- This piece joins a removable nose to a split housing and leads air from a filter to a hose.
- Datum: a point on the nose's axis; Z points away from the tip, X rearward.
- Nose: male thread 35 x 2, reaching up to Z-5; tightened with 500 N mm, which pulls with about 70 N.
- Filter: Ø29 disc with its upper face at Z-11; nothing may stand below that face.
- Rubber filter seat: Ø13.3, from Z-11.2 to Z-1, its lowest 2.7 mm only Ø12.8. It must stay put when the filter is pulled with 10 N.
- Housing: a hollow ball, R22 inside about the datum, split at Y0. Its ribs leave a slot from Z-4.35 to Z-1.65 at the split; their draft of 0.6° narrows it to Z-4.13 to Z-1.87 at 21 to each side in Y. The lower rib's bore is Ø39.4, the upper's Ø30. Above the slot, a keyway 3.2 wide reaches 18.25 to each side in Y.
- Hose 4 x 2.5, leaving along X about 3 above the datum.
- Quantity: 20,000 a year.

A thread used at every filter change wants a hard, slippery plastic, so I choose acetal and mould the thread on an unscrewing core.

A flange Ø42 and 2 mm thick sits in the housing's slot with 0.35 free on each side at the split. The ribs' draft takes 21 x tan 0.6° = 0.22 of that at the flange's outermost points and leaves 0.13, so the two halves close without forcing it. Two keys, 3 x 3 x 1.8, stand 16.5 from the axis. Against 500 N mm each takes 500 / 33 = 15 N, or 1.7 MPa in shear.

The rubber seat goes into a central hub of Ø13, squeezed 0.15 all round. A 0.25 bead near the hub's mouth catches the seat's step, so the seat stays when the filter is pulled.

Above the hub the airway turns rearward through a 1.3 mm bore into a barb with a 3.2 mm crest, which stretches the 2.5 mm hose. Jaws in the mould form the barb, and a pin its bore.

The model, in FreeCAD:

```python
"""Head socket."""

import FreeCAD as App
import Part
from FreeCAD import Vector

ALONG_X = App.Rotation(Vector(0, 1, 0), 90)
WALL = 2
COLLAR_Z = -11
THREAD_D = 35
SOCKET_R, FLANGE_R, FLANGE_Z, KEY_Y, SEAT_D, SEAT_H, PORT_X, PORT_Z = 19.6, 21, -4, 16.5, 13, 10, 8, 3.2
BEAD, BEAD_Z = 0.25, 2.5  # keeps the filter seat in the socket
BARB_L, AIRWAY = 6, 1.3  # for hose 4 x 2.5


def turned(*profile):
    """A solid about Z from (radius, z) corners."""
    points = [Vector(r, 0, z) for r, z in profile]
    face = Part.Face(Part.makePolygon(points + points[:1]))
    return face.revolve(Vector(0, 0, 0), Vector(0, 0, 1), 360)


def barb():
    return turned((0, -1), (1.45, -1), (1.45, BARB_L - 2.8), (1.6, BARB_L - 2.5), (1.25, BARB_L), (0, BARB_L))


roof, deck, hub = COLLAR_Z + SEAT_H, FLANGE_Z + WALL, SEAT_D / 2
socket = turned((THREAD_D / 2, COLLAR_Z), (SOCKET_R - 0.8, COLLAR_Z), (SOCKET_R - 0.1, COLLAR_Z + 1.4), (SOCKET_R, FLANGE_Z), (FLANGE_R, FLANGE_Z), (FLANGE_R, deck),
                (hub + 1.5, deck), (hub + 1.4, roof + 1.6), (3, roof + 1.6), (2.9, PORT_Z + 2.8), (0, PORT_Z + 2.8), (0, PORT_Z + 1.2), (1.4, PORT_Z + 1.2), (1.5, roof),
                (hub - 0.1, roof), (hub, COLLAR_Z + BEAD_Z + 0.4), (hub - BEAD, COLLAR_Z + BEAD_Z), (hub - BEAD, COLLAR_Z + 1.5),
                (hub + 1.5, COLLAR_Z + 1.5), (hub + 1.6, FLANGE_Z), (THREAD_D / 2, FLANGE_Z))
keys = [Part.makeBox(3, 3, 1.8, Vector(-1.5, y - 1.5, deck)) for y in (KEY_Y, -KEY_Y)]

port = App.Placement(Vector(PORT_X, 0, PORT_Z), ALONG_X)
stem = Part.makeCylinder(1.7, PORT_X - 2, Vector(2, 0, PORT_Z), Vector(1, 0, 0))
airway = Part.makeCylinder(AIRWAY / 2, 2 * PORT_X, Vector(0, 0, PORT_Z), Vector(1, 0, 0))

socket = socket.multiFuse(keys + [stem, barb().transformed(port.toMatrix())])
result = socket.cut(airway).removeSplitter()
Part.show(result)
```
